A back-support suit pushes on its belt with a nodding moment: 36 N m in normal use, and up to 60 before the belt rolls on the body. A stiffener hidden inside the belt must spread this over the pelvis.

- Datum: spine line, 10 mm above the suit's pivot; z up.
- The belt's outer face is flat for 70 mm each side of the spine, turns the hip at 105 mm radius, runs 30 mm straight, then curves at 150 mm. The stiffener lies under 1 mm of cloth.
- The belt spans z -138 to -2 at the spine, and -81 to 28 at the hips.
- A plate behind is held by four M5 screws at (±55, -30) and (±62, -98.5), reached only from behind.
- Two button heads, 10.5 mm across, stand in its way at (±7, -30).
- Nothing hard over the middle of the lower spine.
- Worn outdoors, against sweat.
- 200 a year.

A moment is best taken by a long lever, so the frame does not stop at the back. It is one 2.5 mm band that follows the belt round both hips and ends about 165 mm forward of the back.

It is 108 mm high at the spine, where the screws bring the moment in. It tapers to 28 mm at the ends, which keeps it clear of the belt's edges and lets the tips give a little.

An 84 × 48 mm window keeps the frame off the middle of the lower spine. A slot clears the two button heads. Four 6.4 mm holes take clinch nuts, because no spanner reaches the front once the belt is sewn.

The bends are wide, so 6061-T6 can be rolled in its hard state: 1.25 mm over a radius of about 103 is 1.2% strain. The blank is laser cut, rolled and anodised. Outer corners are rounded to spare the cloth.

The part in FreeCAD (millimetres):

```python
"""Hip frame. x runs forward from the suit's pivot, y to the wearer's left; the belt's outer face lies at x = 35."""

import math

import FreeCAD as App
import Part
from FreeCAD import Vector

RIGHT, LEFT = SIDES = (-1, 1)
CLOTH = 1
NARROW = 25
CLEVIS_Z, CLEVIS_PITCH = -30, 14
BAND_Z = -116
KEEPER_RIB = 9
CHANNEL_PLAY = 1
PLATE_X = 25
PLATE = 10
BEAM_Z = BAND_Z + (NARROW + CHANNEL_PLAY + KEEPER_RIB) / 2
BELT_SCREWS = [(side * y, z) for y, z in ((55, CLEVIS_Z), (62, BEAM_Z)) for side in SIDES]
CLINCH_HOLE = 6.4
HIP_FRAME, HIP_FRAME_WRAP, HIP_FRAME_END, HIP_FRAME_CORNER = 2.5, 6, 14, 10
HIP_FRAME_EDGES = [(0, -120, -12), (30, -120, -12), (53, -90, -16), (79, -56, -20), (93, -47, -19), (110, -47, -19)]  # degrees from the spine, low, high
WINDOW, WINDOW_Z, WINDOW_CORNER, HEADS_SLOT = (84, 48), -70, 12, 13
BELT_X = PLATE_X + PLATE
BELT_BACK = 70
BELT_HIP_R = 105
BELT_SIDE = 30
BELT_FRONT_R = 150
BELT_FOAM = 8
BELT = 2 * CLOTH + HIP_FRAME + BELT_FOAM
BELT_CENTRE = 173


def sin(degrees):
    return math.sin(math.radians(degrees))


def cos(degrees):
    return math.cos(math.radians(degrees))


def smooth(rows, x):
    """The values at x of a curve that runs through rows (x, value, ...) and never overshoots them."""
    x = min(max(x, rows[0][0]), rows[-1][0])
    k = min(sum(row[0] <= x for row in rows), len(rows) - 1) - 1
    step = rows[k + 1][0] - rows[k][0]
    t, values = (x - rows[k][0]) / step, []
    for i in range(1, len(rows[0])):
        rates = [(b[i] - a[i]) / (b[0] - a[0]) for a, b in zip(rows, rows[1:])]
        slopes = [rates[0], *(2 * p * q / (p + q) if p * q > 0 else 0 for p, q in zip(rates, rates[1:])), rates[-1]]
        values.append((1 - t) ** 2 * ((1 + 2 * t) * rows[k][i] + t * step * slopes[k]) + t * t * ((3 - 2 * t) * rows[k + 1][i] + (t - 1) * step * slopes[k + 1]))
    return values


def belt_edges(point, rows):
    return smooth(rows, math.degrees(math.atan2(abs(point.y), BELT_CENTRE - point.x)))


def line(start, end):
    return Part.LineSegment(start, end).toShape()


def spline(points):
    curve = Part.BSplineCurve()
    curve.interpolate(points)
    return curve.toShape()


def section(side, centre, radius, turn):
    """Across the strip in a fold, where it has turned that many degrees from the flat back."""
    def at(r, z):
        return Vector(centre.x - r * cos(turn), side * (centre.y + r * sin(turn)), z)

    low, high = belt_edges(at(radius, 0), HIP_FRAME_EDGES)
    outer, inner = radius + HIP_FRAME / 2, radius - HIP_FRAME / 2
    return Part.makePolygon([at(outer, low), at(outer, high), at(inner, high), at(inner, low), at(outer, low)])


def fold(side, centre, radius, start, angle):
    count = max(math.ceil(radius * math.radians(angle) / 10), math.ceil(angle / 15), 3)
    sections = [section(side, centre, radius, start + angle * k / count) for k in range(count + 1)]
    return Part.makeLoft(sections[::side], True, False, False, 8)


def wing(side):
    """From the flat back round one hip: a fold, a straight, a slight fold and a straight end."""
    depth = CLOTH + HIP_FRAME / 2
    hip_r, front_r = BELT_HIP_R - depth, BELT_FRONT_R - depth
    hip = Vector(BELT_X + BELT_HIP_R, BELT_BACK, 0)
    front = hip + Vector(BELT_SIDE, hip_r - front_r, 0)

    lows, highs = [], []
    for k in range(10):
        point = Vector(hip.x + BELT_SIDE * k / 9, side * (hip.y + hip_r), 0)
        low, high = belt_edges(point, HIP_FRAME_EDGES)
        lows.append(point + Vector(0, 0, low))
        highs.append(point + Vector(0, 0, high))
    middle = Part.Face(Part.Wire([spline(lows), line(lows[-1], highs[-1]), spline(highs[::-1]), line(highs[0], lows[0])]))

    turn = 90 + HIP_FRAME_WRAP
    end = Part.Face(section(side, front, front_r, turn))
    return [
        fold(side, hip, hip_r, 0, 90),
        middle.extrude(Vector(0, HIP_FRAME / 2, 0)),
        middle.extrude(Vector(0, -HIP_FRAME / 2, 0)),
        fold(side, front, front_r, 90, HIP_FRAME_WRAP),
        end.extrude(Vector(sin(turn), side * cos(turn), 0) * HIP_FRAME_END),
    ]


def hip_frame():
    """Between the belt's shell and its foam, from the side of one hip to the side of the other."""
    _, low, high = HIP_FRAME_EDGES[0]
    back = Part.makeBox(HIP_FRAME, 2 * BELT_BACK, high - low, Vector(BELT_X + CLOTH, -BELT_BACK, low))
    return back.multiFuse(wing(RIGHT) + wing(LEFT)).removeSplitter()


def hip_frame_openings():
    """In its flat back, across and up: over the spine, for the two button heads, and for four clinch nuts."""
    width, height = WINDOW
    window = Part.makeBox(BELT, width, height, Vector(BELT_X, -width / 2, WINDOW_Z - height / 2))
    window = window.makeFillet(WINDOW_CORNER, [e for e in window.Edges if e.BoundBox.XLength > BELT / 2])

    y, r = CLEVIS_PITCH / 2, HEADS_SLOT / 2

    def at(across, up):
        return Vector(BELT_X, across, CLEVIS_Z + up)

    slot = Part.Wire([
        line(at(-y, -r), at(y, -r)),
        Part.Arc(at(y, -r), at(y + r, 0), at(y, r)).toShape(),
        line(at(y, r), at(-y, r)),
        Part.Arc(at(-y, r), at(-y - r, 0), at(-y, -r)).toShape(),
    ])
    heads = Part.Face(slot).extrude(Vector(BELT, 0, 0))

    holes = [Part.makeCylinder(CLINCH_HOLE / 2, BELT, Vector(BELT_X, y, z), Vector(1, 0, 0)) for y, z in BELT_SCREWS]
    return [window, heads, *holes]


frame = hip_frame()
tip = frame.BoundBox.XMax
corners = [e for e in frame.Edges if e.CenterOfMass.x > tip - 1 and e.Length < HIP_FRAME + 0.1]
frame = frame.makeFillet(HIP_FRAME_CORNER, corners)
frame = frame.cut(hip_frame_openings())

result = frame
Part.show(result)
```
